- Carries a cable socket's contacts on a tongue, stops the plug and locates the socket.
- Datum: mouth centre on the board's face; y inward, z up; mm.
- Plug: tongue 11.20 wide, 1.08 over contacts, y = 0.85 to 4.15, centred at z = 2.185; lower half 0.50 short at left. Plug stops at y = 4.15.
- Inside: two stacked contact carriers, y = 5.4 to 8.5, x = ±5.6, with pads reaching y = 2.35. Contacts are 0.15 thick and 0.30 wide on the tongue, 21 a row at 0.50 pitch, the upper row centred at x = −0.25 and the lower at x = 0.25; every third tip, from the second, starts at y = 1.39, the rest at 1.78, long opposite short.
- Metal sleeve: bore 12.85 × 2.83, lower left corner cut 1.12; floor ends at y = 5.4. Side notches start at y = 6.75, z = 1.735 to 2.635. Roof tabs, 0.85 wide, end at x = ±4, y = 7.22, z = 3.3 to 3.6, leaning 15°.
- Board holes: x = −5.41 and 5.94, y = 5.96, for 0.81 and 0.89 pegs; board 1.0 thick.
- Loads: 40 N inward, 25 N outward.
- Reflow: 260 °C.
- Yearly: 1,000,000.

The contacts and carriers must end up locked in one solid tongue, so this part is injection moulded over them. PPS with 40% glass stands 260 °C.

The tongue's plastic is 0.98 thick, which leaves the blades 0.05 proud on each face. Sixteen small holes remain where mould pins press the long tips and two end blades against the steel. Each pin by a long tip passes in front of the short contact opposite.

The block clears the sleeve by 0.075 all round; ten crush ribs with tapered fronts stand 0.03 into it and centre it. Side lugs stop in the notches and take the outward load. Two seats lean 15° behind the tongue and meet the whole end of each roof tab: 40/(2 × 0.85 × 0.31) = 76 MPa.

The pegs reach 0.6 into the board with 0.1 lead-ins. Standoffs stop 0.05 above it, so the solder feet touch first. The rear is open for the last row of legs.

The model, in FreeCAD:

```python
"""Housing."""

from math import cos, radians, sin, sqrt, tan
import FreeCAD as App
import Part
from FreeCAD import Vector

MOUTH_W, MOUTH_H = 12.85, 2.83
MOUTH_DEPTH = 4.15  # the plug's stop
KEY = 1.3  # the chamfered corner that bars an inverted plug
TONGUE_Y, TONGUE_W, TONGUE_T = 0.85, 11.2, 1.08  # thickness over the blades
WAYS, PITCH, ROW_OFFSET, BLADE_W = 21, 0.5, 0.5, 0.3
GROUND_REACH, SIGNAL_REACH = 2.42, 2.03  # grounds make first
GROUNDS = range(2, WAYS, 3)  # a ground on each side of every pair
SHEET, BEND_R, CORNER_R = 0.3, 0.3, 0.2
LEAD_IN = 0.1  # moulded round the housing's block
SHELL_L, ROOF_Z = 9, 3.9
FRONT_LEG_Y = 3
FRONT_LEG_W = 1.5
RELIEF, STRAP_W = 0.4, 0.5
NOTCH_Y, NOTCH_H = 6.75, 0.9
TAB_X = 4
TAB_W = 0.85
TAB_FRONT_Y = 6.85
TAB_KNEE_Y = 8.1
TAB_DROP = 0.3
TAB_BEVEL = 15  # the tab's end wedges down its seat, and both stand square to the line from its root, so a push cannot lift it
TAB_SLOT = 0.37  # as narrow as a punch can be
FACE = {"A": -1, "B": 1}
STRIP, CONTACT_R = 0.15, 0.25
LEG_Y = {"A": 6.8, "B": 8.5}  # row A's solder pads on the board keep 0.25 from the pegs' holes
TIP_L, TIP_DIP = 0.35, 30  # the tip dives into the tongue, so that the plug cannot lift it
NECK_W = 0.2  # narrower inside the plastic, for 85 ohms a pair
PROUD = 0.05  # blades above the plastic
HOUSING_L, NOSE = 8.85, 0.12
WALL, FIT, GAP = 1.25, 0.075, 0.1  # FIT: all round in the sleeve; GAP: to the floor's end and the notch's top
RIB_R, RIB_L, RIB_LEAD, CRUSH = 0.4, 0.5, 0.6, 0.03  # each crush rib stands CRUSH into the sleeve
RIB_X, KEY_RIB_X = 5.9, 5.7  # near the folds, where the sleeve is stiff
PEGS, PEG_Y, PEG_L, PEG_LEAD = ((-5.41, 0.81), (5.94, 0.89)), 5.96, 0.6, 0.1  # x and diameter
STANDOFFS, STANDOFF_Z = ((-6.2, -5.1, 1), (5.6, 6.35, 2)), 0.05  # from x to x, and length
PIN_W, PIN_L, PIN_Y = 0.25, 0.35, 1.3  # the mould's hold-down pins
CLAMP_Y = {"A": 6.3, "B": 6.5}  # each carrier covers its contacts up to here
FINGERS, FINGER_PITCH, FINGER_W = 4, 2.5, 0.9  # the lower one runs on between the rows
PAD_Y, PAD_L, PAD_GAP = 2.35, 0.8, 0.6  # a pad ends each finger; the tongue's nose fills through the gaps
GROOVE_PLAY, GROOVE_FLARE = 0.05, 15  # round each row B contact at its groove's mouth; the flanks lead it in
HALF_W = MOUTH_W / 2 + SHEET
BELLY_Z = ROOF_Z - MOUTH_H - 2 * SHEET
MID_Z = (ROOF_Z + BELLY_Z) / 2
FLOOR_L = FRONT_LEG_Y + FRONT_LEG_W + RELIEF + STRAP_W
TAB_TIP_Y = TAB_FRONT_Y + TAB_SLOT  # the seat's edge lies under the flat tab's end, so the tab sinks behind it
ROOT_Y = MOUTH_DEPTH + WALL
TOP_Z, BASE_Z = ROOF_Z - SHEET - FIT, BELLY_Z + SHEET + FIT
CARRIER_W, CARRIER_X = {"A": TONGUE_W - ROW_OFFSET, "B": TONGUE_W}, {"A": ROW_OFFSET / 2, "B": 0}
ROW_X = {row: -face * ROW_OFFSET / 2 for row, face in FACE.items()}
BLADE_Z = {row: MID_Z + face * (TONGUE_T - STRIP) / 2 for row, face in FACE.items()}


def box_behind(x, y, z, width, length, height):
    """A box that starts at y, centred on x and z."""
    return Part.makeBox(width, length, height, Vector(x - width / 2, y, z - height / 2))


def polygon(points):
    """A closed outline through points (y, z)."""
    corners = [Vector(0, y, z) for y, z in points]
    return Part.makePolygon(corners + corners[:1])


def plate(outline, x, width):
    """An outline in the YZ plane, thickened evenly about x."""
    return Part.Face(outline).extrude(Vector(width, 0, 0)).translated(Vector(x - width / 2, 0, 0))


def edges_at(shape, y):
    """The edges whose middle lies at y."""
    return [edge for edge in shape.Edges if abs(edge.CenterOfMass.y - y) < 1e-5]


def make_contact(row, reach):
    """Tip, blade and neck, as far as the carrier's clamp."""
    face, y, z, dip = FACE[row], MOUTH_DEPTH - reach, BLADE_Z[row], radians(TIP_DIP)
    setback = (CONTACT_R + STRIP / 2) * tan(dip / 2)
    straight = TIP_L - setback
    centre = Vector(0, y + setback, z - face * (CONTACT_R + STRIP / 2))

    def bend(radius, angles):
        return [centre + Vector(0, -radius * sin(a), face * radius * cos(a)) for a in angles]

    outer = bend(CONTACT_R + STRIP, (0, dip / 2, dip))
    inner = bend(CONTACT_R, (dip, dip / 2, 0))
    tip = Vector(0, -straight * cos(dip), -face * straight * sin(dip))
    root_outer = Vector(0, MOUTH_DEPTH, z + face * STRIP / 2)
    root_inner = Vector(0, MOUTH_DEPTH, z - face * STRIP / 2)
    outline = [
        Part.LineSegment(root_outer, outer[0]),
        Part.Arc(*outer),
        Part.LineSegment(outer[2], outer[2] + tip),
        Part.LineSegment(outer[2] + tip, inner[0] + tip),
        Part.LineSegment(inner[0] + tip, inner[0]),
        Part.Arc(*inner),
        Part.LineSegment(inner[2], root_inner),
        Part.LineSegment(root_inner, root_outer),
    ]
    blade = plate(Part.Wire([curve.toShape() for curve in outline]), 0, BLADE_W)
    # behind the blade it narrows to the neck
    neck = box_behind(0, MOUTH_DEPTH, z, NECK_W, CLAMP_Y[row] - MOUTH_DEPTH, STRIP)
    return blade.fuse(neck)


def places(row, ground):
    return [ROW_X[row] + (n - (WAYS + 1) / 2) * PITCH for n in range(1, WAYS + 1) if (n in GROUNDS) == ground]


def contact_row(row, ground):
    contact = make_contact(row, GROUND_REACH if ground else SIGNAL_REACH)
    return [contact.translated(Vector(x, 0, 0)) for x in places(row, ground)]


def carrier_bar(row, x, width):
    """A bar round the roots, and a shoulder that the contacts' knees and legs lie in."""
    top, shoulder = MID_Z if row == "A" else TOP_Z, BLADE_Z[row] + STRIP / 2
    knee = CONTACT_R + STRIP
    knee_top = Vector(0, LEG_Y[row] - knee, shoulder)
    knee_end = Vector(0, LEG_Y[row], shoulder - knee)
    knee_mid = Vector(0, LEG_Y[row] - knee + knee / sqrt(2), shoulder - knee + knee / sqrt(2))
    sides = Part.makePolygon([
        knee_top,
        Vector(0, CLAMP_Y[row], shoulder),
        Vector(0, CLAMP_Y[row], top),
        Vector(0, ROOT_Y, top),
        Vector(0, ROOT_Y, BASE_Z),
        Vector(0, LEG_Y[row], BASE_Z),
        knee_end,
    ])
    outline = Part.Wire(sides.Edges + [Part.Arc(knee_end, knee_mid, knee_top).toShape()])
    return plate(outline, x, width)


def grooves(width, end):
    """Row B drops into them when the carriers are stacked; their floors set the blades' height."""
    floor_z = BLADE_Z["B"] - STRIP / 2
    depth = STRIP - PROUD
    mouth = width / 2 + GROOVE_PLAY
    floor = mouth - depth * tan(radians(GROOVE_FLARE))
    section = Part.Face(Part.makePolygon([
        Vector(-floor, PAD_Y, floor_z),
        Vector(floor, PAD_Y, floor_z),
        Vector(mouth, PAD_Y, floor_z + depth),
        Vector(-mouth, PAD_Y, floor_z + depth),
        Vector(-floor, PAD_Y, floor_z),
    ]))
    groove = section.extrude(Vector(0, end - PAD_Y, 0))
    return [groove.translated(Vector(x, 0, 0)) for x in places("B", True) + places("B", False)]


def carrier_block(row):
    block = carrier_bar(row, CARRIER_X[row], CARRIER_W[row])
    if row == "B":  # B nests over A
        return block.cut(carrier_bar("A", CARRIER_X["B"], CARRIER_W["B"]))
    # the pads, grooved for row B, keep the rows in register and the blades against the housing's mould
    fingers = []
    for n in range(FINGERS):
        x = (n - (FINGERS - 1) / 2) * FINGER_PITCH
        fingers.append(box_behind(x, PAD_Y, MID_Z, FINGER_W, ROOT_Y - PAD_Y, TONGUE_T - 2 * PROUD))
        fingers.append(box_behind(x, PAD_Y, MID_Z, FINGER_PITCH - PAD_GAP, PAD_L, TONGUE_T - 2 * PROUD))
    block = block.multiFuse(fingers).removeSplitter()
    return block.cut(grooves(BLADE_W, MOUTH_DEPTH + GROOVE_PLAY)).cut(grooves(NECK_W, ROOT_Y))


def hold_down_pins(row):
    """From the tongue's far face, the mould's pins press on what no pad backs: each ground's tip, and the end blade that has none opposite"""
    tip_z = BLADE_Z[row] - FACE[row] * TIP_L * sin(radians(TIP_DIP))
    end_x = ROW_X[row] - FACE[row] * (WAYS - 1) / 2 * PITCH
    pins = [
        box_behind(x, PIN_Y, tip_z - FACE[row] * TONGUE_T / 2, PIN_W, PIN_L, TONGUE_T)
        for x in places(row, True)
    ]
    end_pin = box_behind(end_x, PAD_Y, BLADE_Z[row] - FACE[row] * TONGUE_T / 2, PIN_W, PIN_L, TONGUE_T)
    return pins + [end_pin]


# tongue, stepped on the key's side
step = Part.makeBox(
    ROW_OFFSET, MOUTH_DEPTH - TONGUE_Y, TONGUE_T, Vector(-TONGUE_W / 2, TONGUE_Y, MID_Z - TONGUE_T)
)
housing = box_behind(0, TONGUE_Y, MID_Z, TONGUE_W, MOUTH_DEPTH - TONGUE_Y, TONGUE_T - 2 * PROUD).cut(step)
housing = housing.makeChamfer(NOSE, edges_at(housing, TONGUE_Y))
for row in FACE:
    housing = housing.cut(hold_down_pins(row))

# block that fills the sleeve, square behind the floor
block_x = MOUTH_W / 2 - FIT
block_key = KEY - (2 - sqrt(2)) * (SHEET + FIT)
corners = [
    Vector(x, MOUTH_DEPTH, z)
    for x, z in (
        (-block_x, TOP_Z),
        (-block_x, BASE_Z + block_key),
        (block_key - block_x, BASE_Z),
        (block_x, BASE_Z),
        (block_x, TOP_Z),
    )
]
block = Part.Face(Part.makePolygon(corners + corners[:1])).extrude(Vector(0, HOUSING_L - MOUTH_DEPTH, 0))
block = block.makeFillet(BEND_R - FIT, edges_at(block, (MOUTH_DEPTH + HOUSING_L) / 2))
block = block.makeChamfer(LEAD_IN, edges_at(block, MOUTH_DEPTH))
square = Part.makeBox(
    2 * block_x, HOUSING_L - FLOOR_L - GAP, MID_Z - BASE_Z, Vector(-block_x, FLOOR_L + GAP, BASE_Z)
)
housing = housing.fuse(block).fuse(square)

# crush ribs with tapered fronts grip and centre it: one on each strap, and two at each wall and each side of the roof
inset = RIB_R - CRUSH
ribs = [(side * x, MID_Z + z) for side in (-1, 1) for x, z in ((RIB_X, MOUTH_H / 2 - inset), (MOUTH_W / 2 - inset, 0))]
on_straps = [(RIB_X, BELLY_Z + SHEET + inset), (-KEY_RIB_X, BELLY_Z + KEY - HALF_W + KEY_RIB_X + (SHEET + inset) * sqrt(2))]


def make_rib(x, end, z):
    """Turned from a profile on its inner side, so that the seam is buried in the block."""
    inward = -1 if x > 0 else 1
    profile = [(0, 0), (RIB_R, 0), (RIB_R, RIB_L), (RIB_R / 2, RIB_L + RIB_LEAD), (0, RIB_L + RIB_LEAD), (0, 0)]
    outline = Part.makePolygon([Vector(x + inward * r, end - l, z) for r, l in profile])
    return Part.Face(outline).revolve(Vector(x, end, z), Vector(0, -1, 0), 360)


for end, spots in ((FLOOR_L, ribs + on_straps), (NOTCH_Y, ribs)):
    housing = housing.multiFuse([make_rib(x, end, z) for x, z in spots])

# open rear
housing = housing.cut(
    Part.makeBox(
        CARRIER_W["B"], SHELL_L, ROOF_Z, Vector(-CARRIER_W["B"] / 2, LEG_Y["B"] - CONTACT_R - STRIP, 0)
    )
)

# lugs lie on the notches' lower edges and stop at their ends
lug_z = MID_Z - NOTCH_H / 2
lug_top = lug_z + NOTCH_H - GAP
lug = polygon([
    (NOTCH_Y + CORNER_R, lug_z),
    (HOUSING_L, lug_z),
    (HOUSING_L, lug_top),
    (NOTCH_Y + CORNER_R, lug_top),
    (NOTCH_Y, lug_top - CORNER_R),
    (NOTCH_Y, lug_z + CORNER_R),
])
housing = housing.multiFuse([plate(lug, x, 2 * SHEET) for x in (-MOUTH_W / 2, MOUTH_W / 2)])

# seats that take the whole end of each roof tab, and the pockets behind them
# each pocket has room for a roof tab and is open to the rear; its front wall leans as the tab's end does
low, lean = ROOF_Z - SHEET - TAB_DROP, tan(radians(TAB_BEVEL))
seat = polygon([(CLAMP_Y["B"], TOP_Z), (TAB_KNEE_Y, TOP_Z), (TAB_KNEE_Y, TOP_Z + FIT), (TAB_FRONT_Y, TOP_Z + FIT)])
pocket = polygon([(TAB_TIP_Y + SHEET * lean, low), (SHELL_L, low), (SHELL_L, ROOF_Z), (TAB_TIP_Y - TAB_DROP * lean, ROOF_Z)])
for x in (-TAB_X, TAB_X):
    housing = housing.fuse(plate(seat, x, TAB_W + TAB_SLOT)).cut(plate(pocket, x, TAB_W + TAB_SLOT))

# standoffs end short of the board, so that feet and tails seat first; two unequal pegs
for x0, x1, length in STANDOFFS:
    housing = housing.fuse(Part.makeBox(x1 - x0, length, BASE_Z, Vector(x0, FLOOR_L + GAP, STANDOFF_Z)))
for x, d in PEGS:
    lead = Part.makeCone(d / 2 - PEG_LEAD, d / 2, PEG_LEAD, Vector(x, PEG_Y, -PEG_L))
    peg = Part.makeCylinder(d / 2, MID_Z + PEG_L - PEG_LEAD, Vector(x, PEG_Y, PEG_LEAD - PEG_L))
    housing = housing.fuse(peg.fuse(lead))

# it is moulded over both carriers and their contacts
for row in FACE:
    housing = housing.cut(carrier_block(row)).cut(contact_row(row, True)).cut(contact_row(row, False))

result = housing.removeSplitter()
Part.show(result)
```
